We need the rear end of a servo motor: it closes the frame, locates the rear bearing and carries the encoder. Take z rearward from the frame's end face.

Where they meet the bracket, frame and cover are 60 mm square outside, with flats 37 mm wide at ±y and 34 mm wide at ±x. Between the flats, flutes with their roots at (±20.7, ±20.7) clear the heads of the M5 screws that mount the motor. The frame's bore is 54.01 mm, and a connector inside it ends at z −2.4. The bearing is a 6001 (12 × 28 × 8 mm, width down to 7.88) with its front face at z 2.0. It takes 112 N radially and 148 N rearward, and must not shift. Its retaining plate has three M3 screws at radius 19.3, at 30°, 150° and 270°. An 18.1 mm circlip turns behind it.

The encoder's posts stand at (±18.5, 0) on z 12.5, with 3.58 × 1.2 mm pilots and M2.5 screws; a 44.8 mm ring surrounds them.

The cover's gasket lies on z 4.5 and works at 1.2 mm thickness. Its bore is 49.6 mm. Four columns inside the cover reach in to radius 24.8 and must find a pilot on the bracket. M3 cover screws sit at (±26.3, ±13.5). M3 tie screws pass at (±15, ±25.4), with heads 5.5 × 2 mm that must stay under the gasket. Output is 20,000 a year.

Bearing boss, screw bars and encoder drum form one cored shape, which at 20,000 a year is a die casting in A380. Less than a millimetre of stock is left on the faces that are turned.

The 53.98 mm spigot and the 28.01 mm bearing seat are cut in one chucking, so they run true to each other. The spigot is only 2 mm long, to clear the connector. The seat is 7.8 mm deep, so even a 7.88 mm bearing stands 0.08 mm proud and the plate clamps it. Rearward thrust goes into a solid shoulder round a 24 mm hole, which also clears the circlip.

A 49 mm drum carries the encoder's seat, 45 mm wide with a 1.5 mm rim. The posts' pilots sit in holes 3.6 mm wide and 1.4 mm deep. The tie screws' heads are sunk 2.3 mm, below the gasket. Four cast lugs, 1.2 mm high, stop the cover so that the gasket is squeezed by a set amount.

CAD program (CadQuery, mm):

```python
"""Rear bracket."""

import math
import cadquery as cq

SIZE = 60
TOP_HALF, SIDE_HALF = 18.5, 17  # half widths of the flats between the flutes
FLUTE, FLUTE_R, EDGE_R = 20.7, 3, 1  # root of a flute, which clears an M5 head
TIE_AT = (15, 25.4)
TIE_SINK = 2.3
TIE_SINK_D = 6
COVER_SCREW_AT = (26.3, 13.5)
STOCK = 0.5  # on cast faces that are machined
LEAD_IN = 0.4
M3_CLEAR = 3.4
PITCH = {2: 0.4, 2.5: 0.45, 3: 0.5, 4: 0.7, 16: 1.5}
SPIGOT_D = 53.98
CORE_DRAFT, CAST_R = 3, 0.5
REAR_BEARING = (12, 28, 8, 17.1)
BORE_OVER = 0.01
REAR_T, REAR_INSET, REAR_DRAFT = 4.5, 0.2, 2.5
REAR_SPIGOT_H, REAR_SPIGOT_BORE = 2, 50
DRUM_D, DRUM_BORE, DRUM_FLOOR, PLATE_ROOM_D = 49, 45.6, 9.5, 47.2
REAR_BOSS_D, REAR_BOSS_Z, REAR_HOLE = 34, 2.2, 24
BEARING_NIP = 0.2  # the ring stands proud of its seat, so the plate clamps it even at its least width of 7.88
SEAT_Z, SEAT_RIM, SEAT_D = 12.5, 1.5, 45
BAR_W, BAR_R, PLATE_ANGLES, LOW_BAR_Z = 6, 19.3, (30, 150, 270), 6.5
LOW_BAR_ANGLES = (0, 180)
BAR_TAP_DEPTH, BAR_DRILL_DEPTH = 6.5, 8
STOP_AT, STOP_L, STOP_W = (28.8, 14.2), 1.4, 4  # lugs beside the screws, which the cover is drawn down on
POST_AT = 18.5
POST_SEAT_D = 3.6
POST_SEAT_DEPTH = 1.4
GASKET_T = 1.2


def tan(degrees):
    return math.tan(math.radians(degrees))


def polar(radius, degrees):
    return radius * math.cos(math.radians(degrees)), radius * math.sin(math.radians(degrees))


def corners(x, y):
    return [(x, y), (-x, y), (-x, -y), (x, -y)]


def level(z):
    return cq.Workplane("XY", origin=(0, 0, z))


def rounded(points):
    """A face through corners (x, y) or (x, y, radius)."""
    face = cq.Sketch().polygon([p[:2] for p in [*points, points[0]]])
    for x, y, radius in (p for p in points if len(p) == 3):
        face = face.reset().vertices(cq.selectors.NearestToPointSelector((x, y, 0))).fillet(radius)
    return face.reset()


def turned(points):
    """A solid of revolution about Z through corners (r, z) or (r, z, radius)."""
    return cq.Workplane("XZ").placeSketch(rounded(points)).revolve(360, (0, 0, 0), (0, 1, 0))


def tapped_hole(d, tap_depth, drill_depth):
    """A blind tapped hole above z = 0, with the drill's point."""
    core = (d - PITCH[d]) / 2
    return turned([(0, 0), (d / 2, 0), (d / 2, tap_depth), (core, tap_depth), (core, drill_depth), (0, drill_depth + core / tan(59))])


def body_section(inset):
    """The fluted section that brackets, frame and cover share."""
    half = SIZE / 2
    right = [(TOP_HALF, -half), (FLUTE, -FLUTE), (half, -SIDE_HALF), (half, SIDE_HALF), (FLUTE, FLUTE), (TOP_HALF, half)]
    points = right + [(-x, y) for x, y in reversed(right)]
    outline = cq.Wire.makePolygon([cq.Vector(x, y, 0) for x, y in points], close=True).offset2D(-inset, "intersection")[0]
    reach = FLUTE + 1
    roots = cq.selectors.BoxSelector((-reach, -reach, -1), (reach, reach, 1))
    section = cq.Sketch().face(outline)
    section = section.vertices(-roots).fillet(EDGE_R).reset()
    return section.vertices(roots).fillet(FLUTE_R + inset).reset()


def is_crease(edge):
    """Whether an edge is a sharp inside corner, at the foot of the drum or around a bar."""
    x, y, z = edge.Center().toTuple()
    if abs(z - REAR_T) < 0.01:
        return edge.geomType() == "CIRCLE" and edge.radius() > FLUTE
    if abs(z - LOW_BAR_Z) < 0.01:
        return abs(y) < BAR_W / 2 - 0.1
    if not REAR_BOSS_Z < z < DRUM_FLOOR + 0.1 or math.hypot(x, y) > PLATE_ROOM_D / 2:
        return False
    for angle in PLATE_ANGLES + LOW_BAR_ANGLES:
        ux, uy = polar(1, angle)
        along, across = x * ux + y * uy, abs(y * ux - x * uy)
        if along > REAR_BOSS_D / 2 - 1 and BAR_W / 2 - 0.1 < across < BAR_W / 2 + 0.5:
            return True
    return False


spigot, c = SPIGOT_D / 2, LEAD_IN
front, top, boss_top = -REAR_SPIGOT_H - STOCK, SEAT_Z + SEAT_RIM, REAR_BOSS_Z - STOCK
boss, drum, lean = REAR_BOSS_D / 2, DRUM_BORE / 2, tan(CORE_DRAFT + 0.7)

bracket = cq.Workplane("XY").placeSketch(body_section(REAR_INSET)).extrude(REAR_T, taper=REAR_DRAFT)
# frame seat and spigot
bracket = bracket.union(turned([(0, -REAR_SPIGOT_H), (spigot - c, -REAR_SPIGOT_H), (spigot, c - REAR_SPIGOT_H), (spigot, 0), (0, 0)]))
# the drum that pilots the cover and carries the encoder seat
bracket = bracket.union(turned([(0, REAR_T), (DRUM_D / 2, REAR_T), (DRUM_D / 2 - 0.35, top, 0.8), (0, top)]))
room = [(0, front), (REAR_SPIGOT_BORE / 2 + 0.3, front), (REAR_SPIGOT_BORE / 2, 0, 0.8), (drum + 0.5, 0, 0.8), (drum + 0.5 - lean * DRUM_FLOOR, DRUM_FLOOR, 1.2)]
room += [(boss + lean * (DRUM_FLOOR - boss_top), DRUM_FLOOR, 1.2), (boss, boss_top), (0, boss_top)]
bracket = bracket.cut(turned(room))
for z, angles in ((boss_top, PLATE_ANGLES), (LOW_BAR_Z, LOW_BAR_ANGLES)):  # bars for the screws
    length, height = drum - boss + 1.2, DRUM_FLOOR - z + 0.5
    spread = 2 * height * tan(CORE_DRAFT)
    bar = (
        level(z)
        .center((boss + drum) / 2, 0)
        .rect(length, BAR_W)
        .workplane(offset=height)
        .rect(length + spread, BAR_W + spread)
        .loft()
    )
    for a in angles:
        bracket = bracket.union(bar.rotate((0, 0, 0), (0, 0, 1), a))
bracket = bracket.edges().filter(is_crease).fillet(CAST_R)
bracket = bracket.union(level(REAR_T).pushPoints(corners(*STOP_AT)).rect(STOP_L, STOP_W).extrude(GASKET_T))

# face of the bearing plate, bearing seat and encoder seat
seat, shoulder = (REAR_BEARING[1] + BORE_OVER) / 2, REAR_BOSS_Z - BEARING_NIP + REAR_BEARING[2]
inside = [(0, -1), (PLATE_ROOM_D / 2, -1), (PLATE_ROOM_D / 2, REAR_BOSS_Z), (seat + c, REAR_BOSS_Z), (seat, REAR_BOSS_Z + c), (seat, shoulder), (REAR_HOLE / 2, shoulder)]
inside += [(REAR_HOLE / 2, SEAT_Z), (SEAT_D / 2, SEAT_Z), (SEAT_D / 2, top - c), (SEAT_D / 2 + c, top), (0, top)]
bracket = bracket.cut(turned(inside))

bracket = bracket.copyWorkplane(level(REAR_T)).pushPoints(corners(*TIE_AT)).cboreHole(M3_CLEAR, TIE_SINK_D, TIE_SINK)
bracket = bracket.copyWorkplane(level(REAR_T)).pushPoints(corners(*COVER_SCREW_AT)).hole(3)  # M3
# M2.5, with seats of the encoder's posts
bracket = bracket.copyWorkplane(level(SEAT_Z)).pushPoints([(POST_AT, 0), (-POST_AT, 0)]).cboreHole(2.5, POST_SEAT_D, POST_SEAT_DEPTH)
for a in PLATE_ANGLES:
    bracket = bracket.cut(tapped_hole(3, BAR_TAP_DEPTH, BAR_DRILL_DEPTH).translate((*polar(BAR_R, a), REAR_BOSS_Z)))

result = bracket
```
